The rear floor of a rack tape library module ties together the feet of its bulkhead, bay partitions and side walls, and its underside must lie flush on the rack's rails. With x from the module's middle, y from its front and z from its underside, fixings are at x ±112 and ±178, y 628.5 (bulkhead); x -124 and 102, y 670, 760 and 850 (partitions); y 680, 760 and 840, z 8.5 on walls at x ±221.8; and x ±135 and ±185, y 606 (magazine guides resting on it). An 8 mm alignment pin passes at x -200, y 650, its housing held by M3 screws 17.5 mm before and behind; a bottom cover hooks in at x ±160 to ±180, y 612.5 to 616.5, its sensor tab at x -196, y 614.5; drives and supplies bring 110 N through partitions that also hang on the walls, in a dry room, 4,000 a year.

The floor has to join many feet in one plane and leave nothing below it. I punch it from 1.21 mm galvanised sheet and fold up only the two sides, 15 mm high, to meet the walls. The bulkhead and partitions are upright and fixed to the walls as well, so the sheet ties their feet and need not span the full width alone.

Two tongues reach forward to y 597 under the magazine guides. They hold the slots for the cover's hooks, and the left one the opening for its tab.

All rivets through the flat are countersunk from below, so their heads stay flush on the rails. The housing's two M3 threads are drawn upward in 1.1 mm collars, which gives more thread than the bare sheet and needs no nut underneath. The pin's hole is 8.4 mm, 0.2 mm clear all round.

CAD program (CadQuery, mm):

```python
"""Floor."""

from math import sqrt
import cadquery as cq

SIDES = (-1, 1)
T = 1.21
K = 2 * T
RIVET_HOLE = 3.3
RIVET_SINK = 5.8
RIVET_CONE = 120
COLLAR_H = 1.1
TAP = 3
HALF = 223
DEPTH = 873
INNER = HALF - T
LEDGE_W = 16
BULKHEAD_Y = 620
BAY_FACE = {-1: -114, 1: 92}
FLOOR_RIVETS = [(y, 8.5) for y in (680, 760, 840)]
TONGUE_RIVETS = [(s * x, 606) for s in SIDES for x in (135, 185)]
SILL_RIVETS = [(s * x, 628.5) for s in SIDES for x in (112, 178)]
FOOT_RIVETS = [(BAY_FACE[s] + s * 10, y) for s in SIDES for y in (670, 760, 850)]
COVER_SENSORS = [(-143, 122), (-196, 10)]  # on the bulkhead, for a tab of the top and of the bottom cover
COVER_HOOKS = (160, 180, 612.5, 616.5)
LINER_Y = (23, 611)
RUNNER_X = (113, 203)
PIN_AT = (-200, 650)
PIN_HOLE = 8.4
HOUSING_SCREW_Y = 17.5


def block(x0, x1, y0, y1):
    """A piece of the sheet between two pairs of limits."""
    return (
        cq.Workplane("XY")
        .center((x0 + x1) / 2, (y0 + y1) / 2)
        .rect(abs(x1 - x0), abs(y1 - y0))
        .extrude(T)
    )


HOUSING_SCREWS = [(PIN_AT[0], PIN_AT[1] + s * HOUSING_SCREW_Y) for s in SIDES]

floor = block(K - INNER, INNER - K, BULKHEAD_Y, DEPTH)
for s in SIDES:  # tongues under the liners
    floor = floor.union(block(s * (RUNNER_X[0] + 5), s * (HALF - LEDGE_W - 1), LINER_Y[1] - 14, BULKHEAD_Y))
    floor = floor.cut(block(s * COVER_HOOKS[0], s * COVER_HOOKS[1], *COVER_HOOKS[2:]))
floor = floor.cut(cq.Workplane("XY").pushPoints([PIN_AT]).circle(PIN_HOLE / 2).extrude(T))
tab_x = COVER_SENSORS[1][0]
floor = floor.cut(block(tab_x - 2, tab_x + 2, BULKHEAD_Y - 8.5, BULKHEAD_Y - 2.5))  # for the bottom cover's tab

# side flanges, each with its bend
bend_x = INNER - K
c = sqrt(0.5)
flange = (
    cq.Workplane("XZ", origin=(0, 852, 0))
    .moveTo(bend_x, 0)
    .threePointArc((bend_x + K * c, K - K * c), (INNER, K))
    .lineTo(INNER, 15)
    .lineTo(INNER - T, 15)
    .lineTo(INNER - T, K)
    .threePointArc((bend_x + T * c, K - T * c), (bend_x, T))
    .close()
    .extrude(852 - 640)
)
floor = floor.union(flange).union(flange.mirror("YZ"))
floor = floor.cut(
    cq.Workplane("YZ").pushPoints(FLOOR_RIVETS).circle(RIVET_HOLE / 2).extrude(HALF, both=True)
)

# rivet holes, countersunk from below
floor = (
    floor.copyWorkplane(cq.Workplane("YX"))
    .pushPoints([(y, x) for x, y in SILL_RIVETS + FOOT_RIVETS + TONGUE_RIVETS])
    .cskHole(RIVET_HOLE, RIVET_SINK, RIVET_CONE)
)

# tapped collars for the housing screws
collars = (
    cq.Workplane("XY", origin=(0, 0, T))
    .pushPoints(HOUSING_SCREWS)
    .circle((TAP + T) / 2)
    .extrude(COLLAR_H)
)
bores = cq.Workplane("XY").pushPoints(HOUSING_SCREWS).circle(TAP / 2).extrude(T + COLLAR_H)
floor = floor.union(collars).cut(bores)

result = floor
```
